The moving end of an air bellows in a vacuum sensor head must be closed by a part that also carries a pawl and pushes a 4 mm steel stem through a 6 mm stroke. Positions run forward from the bellows' end at rest: a fixed guide tube with a 3 mm bore ends at 0, inside the bellows (16 mm outside, 10 mm inside, precipitation-hardened stainless); a fixed wall that must end the stroke stands at 15 mm, with a 7 mm wide trough beyond it; and a return spring, 6.4 mm outside and 4.4 mm inside, seats at 13 mm round the stem. The pawl turns on an M3 pivot screw at 4.5 mm, its seat 3.76 mm above the axis, and its heel needs a stop 3.5 mm behind the pivot. Air thrust reaches 105 N and the pawl takes up to 80 N, ungreased, baked at 130 °C, with 200 made a year.

Sealing, guiding and stopping all centre on the stem's axis, so the cap is turned from 17-4PH bar, then drilled and given one flat. That steel is close to the bellows' own, which suits the weld, and is strong enough for a slender pilot and repeated stops.

The 16 × 1 mm lip takes the weld, and its front face is also the pawl's heel stop. A 2.96 mm pilot, 10 mm long, runs in the guide tube's bore and keeps 4 mm of engagement at full stroke. The 10 mm head ends at 9 mm, so it meets the wall after exactly 6 mm. It is wider than the trough and cannot enter it, while the 6.4 mm nose can, and backs the whole spring.

The stem is pressed 5 mm deep into a 3.98 mm bore. A 1.3 mm cross hole vents the space behind it. The pivot's tapped hole starts 3 mm ahead of the pressurised face, so solid steel keeps the air in.

CAD program (OpenSCAD, mm):

```openscad
// Bellows cap.

$fn = 96;

EDGE = 0.3;
PLAY = 0.04;
TIGHT = 0.02;
STEM_Z = 42;
STEM_D = 4;
AIR_BORE = 3;
BELLOWS_D = 16;
LIP_T = 1;
PILOT_L = 10;
HEAD_D = 10;
HEAD_L = 9;
NOSE_D = 6.4;
CAP_L = 13;
STEM_SINK = 5;
PIVOT_AT = 4.5;
VENT_AT = 7.5;
CAP_VENT = 1.3;
RATCHET_Z = 45.8;

eps = 0.01;
drilled = CAP_L - STEM_SINK - 0.6;


module body() {
    pilot_r = (AIR_BORE - PLAY) / 2;
    rotate_extrude()
        polygon([
            [0, -PILOT_L],
            [pilot_r - EDGE, -PILOT_L],
            [pilot_r, -PILOT_L + EDGE],
            [pilot_r, 0],
            [BELLOWS_D / 2, 0],
            [BELLOWS_D / 2, LIP_T],
            [HEAD_D / 2, LIP_T],
            [HEAD_D / 2, HEAD_L - EDGE],
            [HEAD_D / 2 - EDGE, HEAD_L],
            [NOSE_D / 2, HEAD_L],
            [NOSE_D / 2, CAP_L],
            [0, CAP_L]
        ]);
}


// the stem's seat, with the drill's point below it
module stem_seat() {
    seat_r = (STEM_D - TIGHT) / 2;
    drill_r = (STEM_D - 0.2) / 2;
    rotate_extrude()
        polygon([
            [0, drilled - 0.7],
            [drill_r, drilled],
            [drill_r, CAP_L - STEM_SINK],
            [seat_r, CAP_L - STEM_SINK],
            [seat_r, CAP_L + eps],
            [0, CAP_L + eps]
        ]);
}


module cross_bore(d, z) {
    translate([0, 0, z])
        rotate([90, 0, 0])
            cylinder(d = d, h = 2 * HEAD_D, center = true);
}


difference() {
    body();
    stem_seat();
    translate([-HEAD_D / 2, RATCHET_Z - PLAY - STEM_Z, LIP_T])  // the pawl's seat
        cube([HEAD_D, HEAD_D, HEAD_L]);
    cross_bore(3, PIVOT_AT);
    cross_bore(CAP_VENT, VENT_AT);  // vents the stem's seat
}
```
